This body guides three jaws and forms the cylinder of an air gripper. Heights count from the wrist face; sizes in mm.

- Jaws at 90°, 210°, 330°: neck 11, flanges 15.92 wide, heights 41.84 to 50.56; travel 6; 60 N m pitch, 40 N m roll and yaw.
- Wedge: 8 wide arms to radius 16, heights 37.5 to 54.5; rod 13.94.
- Piston: 45 bore, 8 bar; top reaches 35; seal runs from 10.5 to 23.3; a 22 well stops at 25.
- Base plate: top at 3, spigot 45.9 up to 9; six M3 at radius 27.5 from 0°; 3 mm pin at radius 28, 45°.
- Wrist, radius 28: M5 screws at 30°, 150°, 270°; 4 mm dowels at 15°, 165°.
- M5 air fittings and wrist feeds (radius 27.5) at 255°, 285°.
- 4 mm switches facing magnets at radius 20, under the jaws.
- Cover: 26, underside 54.8; M2.5 at radius 9.75, at the wrist screws' angles.
- 600 yearly.

The jaw moments decide the alloy. Each T-slot is 16 mm wide in a 24 mm lobe, which leaves 4 mm walls. I estimate 240 MPa in them, so I take 7075-T6, turned and milled from bar. Hard anodising gives the jaws and seals a wearing surface.

The rod's guide hangs into the cylinder as a 21 mm boss ending at height 25. It enters the piston's well and is its upper stop, so guide and piston share the same height. Above the wedge pockets' floor the guide continues as three ribs, one opposite each jaw.

Below the lobes the barrel is 64 mm across. Its wall holds the screws, the air drillings and three keyhole slots for the switches, which come within 1.9 mm of the bore. The 2 mm air drillings lean 7° inward on their way up, to meet the ports behind the fittings' studs. The wrist screws' heads sit in open scallops at height 42.5, where a key reaches them from above.

CAD program (FreeCAD, mm):

```python
"""Body."""

import math
import FreeCAD as App
import Part
from FreeCAD import Vector

JAW_ANGLES = (90, 210, 330)
GAP_ANGLES = tuple((a + 60) % 360 for a in JAW_ANGLES)
FRONT = 270
TOP = 55.8
PAD_TOP = 56.8
EDGE = 0.2  # broken edges
POINT = 0.18  # length of a 140 degree drill's point, in diameters
CORE = {2.5: 2.05, 3: 2.5, 4: 3.3, 5: 4.2}  # tap drills
PITCH = {2.5: 0.45, 3: 0.5, 4: 0.7, 5: 0.8}
BASE_T = 3
BARREL_D = 64
HEAD_D = 75
SHOULDER_Z, SHOULDER_ANGLE = 33.5, 35
SHOULDER_FOOT_Z = SHOULDER_Z - (HEAD_D - BARREL_D) / 2 / math.tan(math.radians(SHOULDER_ANGLE))
SHOULDER_FOOT_R, HEAD_EDGE_R = 6, 2
LOBE_W, LOBE_BLEND_R, LOBE_CORNER_R = 24, 6.5, 1
TOP_EDGE_R = 5
RUN_OUT = 0.02  # the milled head blends out just clear of the turned faces
WAIST_R = BARREL_D / 2 + RUN_OUT
GROOVE_W, GROOVE_TOP = 9, 33
SWITCH_D, SWITCH_R = 4.2, 26.5  # keyhole slot for a round 4 mm magnetic switch
SCALLOP_W, SCALLOP_BACK, SCALLOP_Z = 9.5, 22.5, 42.5
MOUNT_R, MOUNT_D = 28, 5.2  # robot face: three ISO 4762 M5 on PCD 56
DOWEL_D, DOWEL_DEPTH, DOWEL_ANGLES = 4, 6, (15, 165)  # robot face: 4 H7 for ISO 2338 pins
DOWEL_DRILL = 3.8
DOWEL_DRILL_DEPTH = 7
TOP_HOLE_D, TOP_HOLE_R = 6.5, 17.25
TOP_HOLE_DEPTH = 8
BLOCK_M, BLOCK_MID_Z = 2.5, 37  # threads for the optional sensor blocks
BLOCK_SIDE_Y, BLOCK_SIDE_Z, BLOCK_SEAT_D, BLOCK_SEAT_X = 8.2, 39.3, 4, 35.8
BLOCK_THREAD_X = 31  # where those threads end
SLOT_W, SLOT_FLOOR = 12, 41.8
GUIDE_W, GUIDE_H = 16, 8.8
GUIDE_START, GUIDE_END_R = 10.5, 6  # the undercut stops short of the cover screws
CHANNEL_W, CHANNEL_FLOOR = 9.5, 39.5
CHANNEL_START = 24  # the channel ends blind, so the jaw's sole shuts swarf out of the wedge's pocket
CHAMBER_D, POCKET_FLOOR, POCKET_END = 15, 37, 18.5  # room for the wedge
BORE_D, ROD_D = 45, 14
BOSS_D, BOSS_Z = 21, 25  # the rod's guide hangs into the cylinder; its face is the piston's upper stop
ROD_GUIDE_TOP = 40.8  # between the wedge's pockets the guide runs on as three ribs, one opposite each jaw
DOME_D, ROOF = 44.8, 35.5  # the room round the boss, above the seal's track
MOUTH_D, MOUTH_TOP, MOUTH_LEAD = 46, 9.3, (0.4, 1.2)  # takes the base's spigot; the piston seal passes it, and the cross drilling, untouched
BORE_START = 10.5  # a cone leads the piston seal from the mouth into the bore
ROD_GROOVE_D = 17.4
ROD_GROOVE_W = 2.6
ROD_GROOVE_Z = 28
PORT_M, PORT_Z, PORT_FACE_D, PORT_FACE_R, PORT_SINK_D = 5, 25.7, 9, 30.8, 5.4  # M5 ports for push-in fittings
CLOSE_ANGLE, OPEN_ANGLE = PORT_ANGLES = FRONT - 15, FRONT + 15
PORT_THREAD, PORT_DEPTH = 6.2, 7.4  # a bottoming tap leaves 5 of full thread for a fitting's 4 mm stud
AIR_D, AIR_LEAN, AIR_L = 2, 7, 22  # drillings from the underside lean inward, to meet the ports behind the fittings' studs
FEED_M, FEED_R = 3, 27.5  # hoseless feed from the robot face
FEED_SEAT_D = 6
FEED_SEAT_DEPTH = 1.2
CROSS_Z = 8
CROSS_THREAD = 4
PURGE_M, PURGE_Z = 3, 45
PURGE_THREAD = 4
BASE_M = 3
BASE_SCREW_R = 27.5
BASE_THREAD = 8
BASE_SCREW_ANGLES = tuple(range(0, 360, 60))
PIN_ANGLE = 45
PIN_HOLE_D = 3.1
PIN_HOLE_DEPTH = 10
PIN_SINK_D = 4.1
COVER_SEAT_D = 26.4
COVER_TOP = 56.3
COVER_T = 1.5
COVER_Z = COVER_TOP - COVER_T
COVER_M = 2.5
COVER_SCREW_R = 9.75
COVER_THREAD = 5.5
OUT = HEAD_D / 2 + 8  # a radius clear of the body
LEAD = 1  # cutters start this far outside the face
ORIGIN = Vector(0, 0, 0)
X_AXIS, Y_AXIS, Z_AXIS = Vector(1, 0, 0), Vector(0, 1, 0), Vector(0, 0, 1)
UPWARD = App.Rotation()
FLIP = App.Rotation(X_AXIS, 180)
OUTWARD = App.Rotation(Y_AXIS, 90)


def polar(radius, angle):
    return radius * math.cos(math.radians(angle)), radius * math.sin(math.radians(angle))


def around(shape, angles, radius=0, z=0, facing=UPWARD, side=0):
    """Copies of a shape on a circle; facing is where its z points, seen with x outward."""
    at = App.Placement(Vector(radius, side, z), facing)
    return [shape.transformed((App.Placement(ORIGIN, App.Rotation(Z_AXIS, a)) * at).toMatrix()) for a in angles]


def cut_each(shape, tools):
    for tool in tools:
        shape = shape.cut(tool)
    return shape


def flat(points, rounds={}):
    """A face in XY; rounds gives the radius at those corners that have one."""
    corners = [Vector(x, y, 0) for x, y in points]
    paths = []
    for i, point in enumerate(points):
        here = corners[i]
        if point in rounds:
            r = rounds[point]
            a = (corners[i - 1] - here).normalize()
            b = (corners[(i + 1) % len(corners)] - here).normalize()
            half = a.getAngle(b) / 2
            reach = r / math.tan(half)
            middle = here + (a + b).normalize() * (r / math.sin(half) - r)
            paths.append((here + a * reach, middle, here + b * reach))
        else:
            paths.append((here,))
    edges = []
    for path, following in zip(paths, paths[1:] + paths[:1]):
        if len(path) == 3:
            edges.append(Part.Arc(*path).toShape())
        edges.append(Part.LineSegment(path[-1], following[0]).toShape())
    return Part.Face(Part.Wire(edges))


def turned(points, rounds={}):
    """A solid of revolution from its half section: radius against height."""
    return flat(points, rounds).rotated(ORIGIN, X_AXIS, 90).revolve(ORIGIN, Z_AXIS, 360)


def slot(start, end, width, height):
    """A round-ended slot along x, between the centres of its ends."""
    r = width / 2
    edges = [
        Part.LineSegment(Vector(start, -r, 0), Vector(end, -r, 0)),
        Part.Arc(Vector(end, -r, 0), Vector(end + r, 0, 0), Vector(end, r, 0)),
        Part.LineSegment(Vector(end, r, 0), Vector(start, r, 0)),
        Part.Arc(Vector(start, r, 0), Vector(start - r, 0, 0), Vector(start, -r, 0)),
    ]
    return Part.Face(Part.Wire([e.toShape() for e in edges])).extrude(Vector(0, 0, height))


def hole(radius, depth):
    """A plain hole from z = 0 downward."""
    return Part.makeCylinder(radius, depth, ORIGIN, Vector(0, 0, -1))


def sunk_hole(radius, sink_radius, depth):
    """A hole with a 90 degree countersink, its mouth at z = 0."""
    return turned([(0, LEAD), (sink_radius, LEAD), (sink_radius, 0), (radius, radius - sink_radius), (radius, -depth), (0, -depth)])


def drill_depth(m, thread):
    """A blind thread is drilled three pitches deeper."""
    return thread + 3 * PITCH[m]


def drill_tip(m, thread):
    return drill_depth(m, thread) + POINT * CORE[m]


def blind_thread(m, thread):
    """The room of a tapped blind hole, its mouth at z = 0."""
    deep = drill_depth(m, thread)
    return turned([(0, LEAD), (m / 2, LEAD), (m / 2, -thread), (CORE[m] / 2, -thread), (CORE[m] / 2, -deep), (0, -drill_tip(m, thread))])


def round_body():
    """The round body, turned from its half section."""
    barrel, head, bore, mouth, rod = BARREL_D / 2, HEAD_D / 2, BORE_D / 2, MOUTH_D / 2, ROD_D / 2
    groove_top = ROD_GROOVE_Z + ROD_GROOVE_W
    points = [(mouth + MOUTH_LEAD[0], BASE_T), (barrel - EDGE, BASE_T), (barrel, BASE_T + EDGE), (barrel, SHOULDER_FOOT_Z), (head, SHOULDER_Z), (head, TOP),
              (COVER_SEAT_D / 2 + EDGE, TOP), (COVER_SEAT_D / 2, TOP - EDGE), (COVER_SEAT_D / 2, COVER_Z), (CHAMBER_D / 2, COVER_Z), (CHAMBER_D / 2, SLOT_FLOOR),
              (rod, ROD_GUIDE_TOP), (rod, groove_top), (ROD_GROOVE_D / 2, groove_top), (ROD_GROOVE_D / 2, ROD_GROOVE_Z), (rod, ROD_GROOVE_Z), (rod, BOSS_Z),
              (BOSS_D / 2, BOSS_Z), (BOSS_D / 2, ROOF), (DOME_D / 2, ROOF), (DOME_D / 2, BOSS_Z), (bore, BOSS_Z),
              (bore, BORE_START), (mouth, MOUTH_TOP), (mouth, BASE_T + MOUTH_LEAD[1])]
    rounds = {(barrel, SHOULDER_FOOT_Z): SHOULDER_FOOT_R, (head, SHOULDER_Z): HEAD_EDGE_R, (head, TOP): HEAD_EDGE_R}
    return turned(points, rounds).rotated(ORIGIN, Z_AXIS, JAW_ANGLES[0])


def lobed_outline():
    """The head from above, its three lobes running out past their turned ends."""
    y = LOBE_W / 2 + LOBE_BLEND_R
    x = math.sqrt((WAIST_R + LOBE_BLEND_R) ** 2 - y ** 2)
    angle = math.degrees(math.atan2(y, x))
    centre = Vector(x, y, 0)
    root = Vector(*polar(WAIST_R, angle), 0)
    side = Vector(x, LOBE_W / 2, 0)
    middle = centre + ((root - centre) + (side - centre)).normalize() * LOBE_BLEND_R
    end = Vector(OUT, LOBE_W / 2, 0)

    def opposite(v):
        return Vector(v.x, -v.y, 0)

    lobe = [
        Part.Arc(opposite(root), opposite(middle), opposite(side)),
        Part.LineSegment(opposite(side), opposite(end)),
        Part.LineSegment(opposite(end), end),
        Part.LineSegment(end, side),
        Part.Arc(side, middle, root),
        Part.Arc(root, Vector(*polar(WAIST_R, 60), 0), Vector(*polar(WAIST_R, 120 - angle), 0)),
    ]
    return Part.Face(Part.Wire([e.toShape().rotated(ORIGIN, Z_AXIS, a) for a in JAW_ANGLES for e in lobe]))


def lobe_tips():
    """What the rounding takes off the six corners at the lobes' ends."""
    y, reach = LOBE_W / 2 - LOBE_CORNER_R, 2 * LOBE_CORNER_R
    angle = math.degrees(math.asin(y / (HEAD_D / 2 - LOBE_CORNER_R)))
    tip = flat([(0, 0), polar(reach, angle), (reach, reach), (0, reach)]).extrude(Vector(0, 0, PAD_TOP))
    tip = tip.cut(Part.makeCylinder(LOBE_CORNER_R + RUN_OUT, PAD_TOP))
    tip = tip.translated(Vector(*polar(HEAD_D / 2 - LOBE_CORNER_R, angle), 0))
    return around(tip, JAW_ANGLES) + around(tip, JAW_ANGLES, z=PAD_TOP, facing=FLIP)


def switch_grooves():
    """The three grooves that run through barrel and base plate, each with its keyhole slot."""
    groove = slot(BARREL_D / 2, BARREL_D / 2 + GROOVE_W, GROOVE_W, GROOVE_TOP)
    keyhole = Part.makeCylinder(SWITCH_D / 2, GROOVE_TOP)
    return around(groove, JAW_ANGLES) + around(keyhole, JAW_ANGLES, SWITCH_R)


lobes = lobed_outline().extrude(Vector(0, 0, TOP))
rim = [e for e in lobes.Edges if e.CenterOfMass.z > TOP - 0.001]
lobes = lobes.makeFillet(TOP_EDGE_R, [e for e in rim if math.hypot(e.CenterOfMass.x, e.CenterOfMass.y) < OUT - 1])

body = round_body().common(lobes)
body = cut_each(body, lobe_tips())

# T-slots, with the channel and the wedge's pocket under each
t_slot = Part.makeBox(OUT, SLOT_W, TOP, Vector(0, -SLOT_W / 2, SLOT_FLOOR))
body = cut_each(body, around(t_slot, JAW_ANGLES))
guide_back = GUIDE_START - GUIDE_END_R
guide_corners = [(guide_back, -GUIDE_W / 2), (guide_back + OUT, -GUIDE_W / 2), (guide_back + OUT, GUIDE_W / 2), (guide_back, GUIDE_W / 2)]
guide = flat(guide_corners, dict.fromkeys(guide_corners, GUIDE_END_R)).extrude(Vector(0, 0, GUIDE_H))
body = cut_each(body, around(guide, JAW_ANGLES, z=SLOT_FLOOR))
channel = slot(CHANNEL_START + CHANNEL_W / 2, CHANNEL_START + OUT - CHANNEL_W / 2, CHANNEL_W, TOP)
body = cut_each(body, around(channel, JAW_ANGLES, z=CHANNEL_FLOOR))
pocket = slot(0, POCKET_END - CHANNEL_W / 2, CHANNEL_W, TOP)
body = cut_each(body, around(pocket, JAW_ANGLES, z=POCKET_FLOOR))

# Bolt scallops and the holes in the top
scallop = slot(SCALLOP_BACK + SCALLOP_W / 2, SCALLOP_BACK + 1.5 * SCALLOP_W, SCALLOP_W, TOP)
body = cut_each(body, around(scallop, GAP_ANGLES, z=SCALLOP_Z))
body = cut_each(body, around(hole(MOUNT_D / 2, SCALLOP_Z), GAP_ANGLES, MOUNT_R, SCALLOP_Z))
body = cut_each(body, around(sunk_hole(TOP_HOLE_D / 2, TOP_HOLE_D / 2 + EDGE, TOP_HOLE_DEPTH), GAP_ANGLES, TOP_HOLE_R, TOP))
body = cut_each(body, around(blind_thread(COVER_M, COVER_THREAD), GAP_ANGLES, COVER_SCREW_R, COVER_Z))

# Underside: switch grooves, base screws, dowel and pin holes, and the air drillings with their seals' seats
body = cut_each(body, switch_grooves())
body = cut_each(body, around(blind_thread(BASE_M, BASE_THREAD), BASE_SCREW_ANGLES, BASE_SCREW_R, BASE_T, FLIP))
body = cut_each(body, around(hole(DOWEL_D / 2, DOWEL_DEPTH), DOWEL_ANGLES, MOUNT_R, BASE_T, FLIP))
body = cut_each(body, around(hole(DOWEL_DRILL / 2, DOWEL_DRILL_DEPTH), DOWEL_ANGLES, MOUNT_R, BASE_T, FLIP))
body = cut_each(body, around(sunk_hole(PIN_HOLE_D / 2, PIN_SINK_D / 2, PIN_HOLE_DEPTH), (PIN_ANGLE,), MOUNT_R, BASE_T, FLIP))
body = cut_each(body, around(hole(FEED_SEAT_D / 2, FEED_SEAT_DEPTH), PORT_ANGLES, FEED_R, BASE_T, FLIP))
body = cut_each(body, around(Part.makeCylinder(AIR_D / 2, AIR_L), PORT_ANGLES, FEED_R, BASE_T, App.Rotation(Y_AXIS, -AIR_LEAN)))

# Ports: the closing one breaks into the cylinder above the piston seal, the opening one's drilling is crossed below it
body = cut_each(body, around(Part.makeCylinder(PORT_FACE_D / 2, PORT_FACE_D), PORT_ANGLES, PORT_FACE_R, PORT_Z, OUTWARD))
body = cut_each(body, around(sunk_hole(PORT_M / 2, PORT_SINK_D / 2, PORT_THREAD), PORT_ANGLES, PORT_FACE_R, PORT_Z, OUTWARD))
body = cut_each(body, around(hole(CORE[PORT_M] / 2, PORT_DEPTH), PORT_ANGLES, PORT_FACE_R, PORT_Z, OUTWARD))
body = cut_each(body, around(hole(AIR_D / 2, PORT_FACE_R - BORE_D / 2 + 1), (CLOSE_ANGLE,), PORT_FACE_R, PORT_Z, OUTWARD))
body = cut_each(body, around(hole(FEED_M / 2, CROSS_THREAD + LEAD), (OPEN_ANGLE,), BARREL_D / 2 + LEAD, CROSS_Z, OUTWARD))
body = cut_each(body, around(hole(CORE[FEED_M] / 2, (BARREL_D - BORE_D) / 2 + 1 + LEAD), (OPEN_ANGLE,), BARREL_D / 2 + LEAD, CROSS_Z, OUTWARD))
body = cut_each(body, around(hole(PURGE_M / 2, PURGE_THREAD + LEAD), (FRONT,), SCALLOP_BACK + LEAD, PURGE_Z, OUTWARD))
body = cut_each(body, around(hole(CORE[PURGE_M] / 2, SCALLOP_BACK - SLOT_W / 2 + LEAD), (FRONT,), SCALLOP_BACK + LEAD, PURGE_Z, OUTWARD))

# Lobe ends
body = cut_each(body, around(blind_thread(BLOCK_M, HEAD_D / 2 - BLOCK_THREAD_X), JAW_ANGLES, HEAD_D / 2, BLOCK_MID_Z, OUTWARD))
for s in (1, -1):
    body = cut_each(body, around(Part.makeCylinder(BLOCK_SEAT_D / 2, BLOCK_SEAT_D), JAW_ANGLES, BLOCK_SEAT_X, BLOCK_SIDE_Z, OUTWARD, s * BLOCK_SIDE_Y))
    body = cut_each(body, around(blind_thread(BLOCK_M, BLOCK_SEAT_X - BLOCK_THREAD_X), JAW_ANGLES, BLOCK_SEAT_X, BLOCK_SIDE_Z, OUTWARD, s * BLOCK_SIDE_Y))

result = body.removeSplitter()
Part.show(result)
```
